- Job: keep dust and oil mist out of a robot base, between its rear opening and the plate that carries the connectors.
- Datum: the middle of the opening.
- Base face: 110 wide × 100 high, machined flat, with a 6 mm wall and a boss round each screw.
- Plate: 3 mm aluminium of the same width, held by four M4 screws at ±48 across and ±43 up.
- Sockets and a circuit board on the plate's back pass through when it is drawn out. They stay within ±45 across and ±40 up, and keep at least 7 mm from the screws' centres.
- The plate lies 0.8 mm off the base when tight.
- The plate comes off for battery changes, and the part should survive that.
- 300 a year.

The part is a flat ring of soft closed-cell nitrile sponge, 1.5 mm thick: both faces are flat, and nitrile stands oil. Solid 1 mm sheet, squeezed to the 0.8 mm gap, would give up a fifth of its thickness, but the plate couldn't hold it so between the screws. At 60 Shore A it presses back with about 0.9 MPa, or 5.4 N on each millimetre of the 6 mm rim. Over the 96 mm between screws that would bow half the plate, 50 mm wide and 3 mm thick, by about 0.76 mm, and there is only 0.2 mm of squeeze to lose. The middles of the sides would hardly seal.

The sponge, squeezed to 0.8 mm, presses with about 0.1 MPa, which bows the plate by less than 0.1 mm out of 0.7 mm of squeeze. Sponge can't stop the screws, so each needs a plain M4 washer, Ø9 × 0.8 mm, between base and plate, and the gasket's holes are Ø9 to take them. The plate's designer is asked to add these four washers to the plate's screws.

The outside matches the face, 110 × 100 mm with 3 mm corners. The opening is 98 × 88 mm, so the rubber covers the 6 mm wall and leaves the way free for the sockets and the board.

The screws stand only 7 mm in from the edges, so a plain 6 mm rim would be cut open by their holes. A Ø12 lobe round each Ø9 hole keeps at least 1.5 mm of sponge on all sides of the washer. It rests on the base's boss and stays clear of whatever passes through.

No glue is used, so the gasket comes away with the plate and can go back, with a washer in each hole. Even if the sponge keeps half its squeeze as a set, 0.35 mm is left, well over the plate's bow.

The model, in CadQuery:

```python
"""Connector gasket."""

import cadquery as cq

GASKET = 1.5  # soft nitrile sponge, as cut; washers stop the plate at 0.8
WASHER = 9  # a plain M4 washer lies in each hole


def corners_of(u, v, at=(0, 0)):
    return [(at[0] + a * u, at[1] + b * v) for a, b in ((1, 1), (-1, 1), (-1, -1), (1, -1))]


BOX_FLOOR = 5
BOX_EAVE = 105
BOX_HALF = 55
BOX_SCREWS = corners_of(BOX_HALF - 7, (BOX_EAVE - BOX_FLOOR) / 2 - 7)


def gasket(u, v, rim, spots, hole, lobe):
    """A rim inside the box's edge, with a lobe round each screw where the rim is narrow."""
    opening = cq.Workplane("XY").rect(2 * (u - rim), 2 * (v - rim)).extrude(GASKET)
    return (
        cq.Workplane("XY")
        .rect(2 * u, 2 * v)
        .extrude(GASKET)
        .edges("|Z")
        .fillet(3)
        .cut(opening)
        .pushPoints(spots)
        .circle(lobe / 2)
        .extrude(GASKET)
        .pushPoints(spots)
        .circle(hole / 2)
        .cutThruAll()
    )


def connector_gasket():
    u, v = BOX_HALF, (BOX_EAVE - BOX_FLOOR) / 2
    return gasket(u, v, 6, BOX_SCREWS, WASHER, 12)


result = connector_gasket()
```
